When the drying tool of our floor robot is pressed down, its two swing arms try to lift off their frame and twist their pivot bushes. Design the piece that holds an arm down; one per arm, 400 a year.

Datum: the left arm's front pivot, x outward, y to the rear. The arm is 24 wide and swings ±20°. Two M8 screws hold your piece on spacers, 15 across and 10.3 high, at x 45.7 and y 40.5 and 68.5. The rear spacer also stops the swing. A sliding strip, 90 long and 12 wide, will be glued under your piece, centred at x 0, y 83.

The arm pushes up with 110 N, at worst 30 mm inboard of the datum. Your piece must not give by more than 0.1 mm there. Keep clear of the pivot's 16 mm head and of a spring 15 across at x −70. The right side mirrors the left. Wet.

Both screws stand outboard, so the keeper is a short cantilever over the arm, and stiffness rules. I take 7.94 mm S235 plate, laser-cut and zinc plated. Being flat, it is turned over for the right-hand arm, so one blank serves both sides.

The strip sets the inner end: the plate runs from x −45 to 59, with its rear edge at y 89, flush with the strip. It is 18 mm deep at the free end and 30 at x 10, then widens to 59 round the screws. A 30 mm radius eases that corner.

With the arm swung inward, 110 N acts 68 mm from the spacers' edge. With an average depth of 26 mm the tip gives 110 × 68³ / (3 × 210,000 × 1,085) = 0.05 mm, half of what is allowed. Stress is slight, about 14 MPa at x 10.

The front edge slants away from the pivot, so its screw stays in reach, and the inner end stops 17 mm short of the spring.

Without holes for its two M8 screws the plate couldn't be fastened. Two of 9 mm go right through it, over the spacers, at x 45.7 and y 40.5 and 68.5.

The model, in CadQuery:

```python
"""Arm keeper."""

import cadquery as cq

P8 = 7.94
FRAME_END = 520
ARM_Y = 430
WEAR_STRIP = (90, 12, 1)

rear, inner, outer = FRAME_END - 1 - ARM_Y, -WEAR_STRIP[0] / 2, 59
hole = 9  # clears an M8 screw; one lies over each spacer

# corner points, each with the radius that rounds it
corners = [
    (inner, rear - 18, 4),
    (10, rear - 30, 30),
    (34, 30, 6),
    (outer, 30, 6),
    (outer, rear, 4),
    (inner, rear, 2),
]

keeper = cq.Workplane("XY").polyline([(x, y) for x, y, r in corners]).close().extrude(P8)
for x, y, r in corners:
    keeper = keeper.edges("|Z").edges(cq.selectors.NearestToPointSelector((x, y, P8 / 2))).fillet(r)

result = (
    keeper.faces(">Z")
    .workplane(origin=(0, 0, 0))
    .pushPoints([(45.7, 40.5), (45.7, 68.5)])
    .hole(hole)
)
```
